Last intermediate gear of a micro servo: it drives the output gear and carries the highest tooth load in the train. It turns on a fixed 1 mm hardened pin. Datum: pin axis at the face of the gear below, on which it rests, z up.
- Both mates are glass-filled polyester, on one axis 5.8 mm toward -y.
- Input 25:8 from a pinion with 8 teeth, module 0.35, 20 degrees, shift 0.3, tip 3.7, z -0.3 to 1.85; 17 N at stall.
- Output 21:7 to a wheel with 21 teeth, module 0.4, tip 9.28, z 2.0 to 5.6; 47 N at stall.
- Backlash 0.03 mm in each mesh.
- A fixed socket face lies above at z 5.75.
- 200,000 a year, greased.

At stall 47 N goes through one or two teeth of the small pinion, more than plain nylon should carry. PA6-GF30 takes it, and pairs well with polyester mates.

For seven teeth at this ratio, module 0.4 is about as coarse as the centres allow. A shift of 0.5 module thickens their roots, and 0.53 mm of wall remains round the 1.04 mm bore. The pinion spans the 3.6 mm of the output wheel, less a chamfer at its upper tooth ends. The gear is 5.6 mm high, with 0.15 mm of end play.

The wheel has 25 teeth and a 1.7 mm face. A ring groove 0.7 mm deep in its upper side thins the web to 1 mm, nearer to the 0.65 mm of the rim, so the injection-moulded wheel shrinks more evenly. Three pin gates fill it from below, their scars sunk out of the way.

The part in CadQuery (millimetres):

```python
"""Gear 3."""

import math
import cadquery as cq

EDGE_R = 0.3
LEAD_IN, SMALL_LEAD_IN = 0.3, 0.15  # the lead-ins of small bores and shafts are LEAD_IN long and SMALL_LEAD_IN wide
MOTOR_CENTRES, CENTRES, PRESSURE_ANGLE = 5.6, 5.8, 20
MESHES = [  # module, pinion, wheel, centres, shift, pinion_d, wheel_d, face
    (0.2, 9, 47, MOTOR_CENTRES, 0.5, 2.36, 9.6, 0.7),
    (0.25, 9, 37, CENTRES, 0.45, 2.94, 9.65, 1.2),
    (0.35, 8, 25, CENTRES, 0.3, 3.7, 9.18, 1.7),
    (0.4, 7, 21, CENTRES, 0.5, 3.88, 9.28, 3.6),
]
TIP_CLEARANCE, ROOT_ARC = 0.27, 0.3  # in modules
BACKLASH = 0.03  # of each mesh
FACES = [face for *_, face in MESHES]
DECK_GAP = 0.2
GEAR_GAP = 0.3
WHEEL_Z = [DECK_GAP + GEAR_GAP * k + sum(FACES[:k]) for k in range(4)]  # undersides above the deck
TRAIN_H = WHEEL_Z[3] + FACES[3]
RUNNING_PLAY = 0.04
PIN_D = 1
GEAR_3_GROOVE = (2.1, 3.2, -0.7)  # inner radius, outer radius, depth
GATES, GATE_RADIUS, GATE_WELL_D, GATE_WELL_H = 3, 2.6, 1, 0.2  # the gates' scars lie sunk under each wheel


def polar(radius, degrees):
    return radius * math.cos(math.radians(degrees)), radius * math.sin(math.radians(degrees))


def involute(angle):
    return math.tan(angle) - angle


def gear_outline(mesh, is_pinion, toward):
    """Involute teeth with round roots. A pinion points a tooth at its mate, a wheel a gap."""
    module, pinion, wheel, centres, pinion_shift, pinion_d, wheel_d, _ = MESHES[mesh]
    angle = math.radians(PRESSURE_ANGLE)
    working = math.acos(module * (pinion + wheel) / 2 * math.cos(angle) / centres)
    wheel_shift = (involute(working) - involute(angle)) * (pinion + wheel) / 2 / math.tan(angle) - pinion_shift
    teeth, shift, tip, mate = (pinion, pinion_shift, pinion_d / 2, wheel_d / 2) if is_pinion else (wheel, wheel_shift, wheel_d / 2, pinion_d / 2)
    step = 360 / teeth
    base = module * teeth / 2 * math.cos(angle)
    root = centres - mate - TIP_CLEARANCE * module
    foot = max(base, root + ROOT_ARC * module)
    thickness = math.pi / 2 + 2 * shift * math.tan(angle) - BACKLASH / 2 / module
    first, last = (math.sqrt((radius / base) ** 2 - 1) for radius in (foot, tip))
    rolls = [math.sqrt(first**2 + (last**2 - first**2) * share) for share in (0, 0.08, 0.3, 0.62, 1)]
    flank = [(base * math.hypot(1, roll), math.degrees(thickness / teeth + involute(angle) - roll + math.atan(roll))) for roll in rolls]
    start = toward if is_pinion else toward + step / 2
    outline = cq.Workplane("XY").moveTo(*polar(foot, start - flank[0][1]))
    for k in range(teeth):
        middle = start + k * step
        rising = [polar(radius, middle - half) for radius, half in flank]
        falling = [polar(radius, middle + half) for radius, half in reversed(flank)]
        outline = (
            outline.spline(rising[1:], includeCurrent=True)
            .threePointArc(polar(tip, middle), falling[0])
            .spline(falling[1:], includeCurrent=True)
            .threePointArc(polar(root, middle + step / 2), polar(foot, middle + step - flank[0][1]))
        )
    return outline.close()


def pinion_teeth(mesh, toward, height):
    """A pinion on z = 0. The upper ends of its teeth are chamfered, since its wheel is dropped in from there."""
    pinion_d = MESHES[mesh][5]
    return (
        cq.Workplane("XY")
        .circle(pinion_d / 2 + SMALL_LEAD_IN)
        .extrude(height)
        .edges(">Z")
        .chamfer(LEAD_IN + SMALL_LEAD_IN)
        .intersect(gear_outline(mesh, True, toward).extrude(height))
    )


def groove(inner, outer, depth):
    """A ring that cores out a wheel, open at z = 0; a negative depth goes down."""
    ring = cq.Workplane("XY").circle(outer).circle(inner).extrude(depth)
    return ring.edges(">Z" if depth > 0 else "<Z").fillet(EDGE_R)


def mouth(d, width=SMALL_LEAD_IN):
    """The lead-in of a hole that opens downward at z = 0."""
    return cq.Workplane(obj=cq.Solid.makeCone(d / 2 + width, d / 2 - width / 2, 1.5 * LEAD_IN))


mesh = 2
wheel_toward = -90
pinion_toward = -90
shaft_d = PIN_D
height = TRAIN_H - WHEEL_Z[2]

gate_well = cq.Solid.makeCone(GATE_WELL_D / 2 + GATE_WELL_H, GATE_WELL_D / 2, GATE_WELL_H)
gate_wells = (
    cq.Workplane("XY")
    .polarArray(GATE_RADIUS, 0, 360, GATES)
    .eachpoint(lambda loc: gate_well.moved(loc), True)
)
bore = cq.Workplane("XY").circle((shaft_d + RUNNING_PLAY) / 2).extrude(height)

result = (
    gear_outline(mesh, False, wheel_toward)
    .extrude(FACES[mesh])
    .union(pinion_teeth(mesh + 1, pinion_toward, height - FACES[mesh]).translate((0, 0, FACES[mesh])))
    .cut(groove(*GEAR_3_GROOVE).translate((0, 0, FACES[mesh])))
    .cut(gate_wells)
    .cut(bore)
    .cut(mouth(shaft_d + RUNNING_PLAY))
)
```
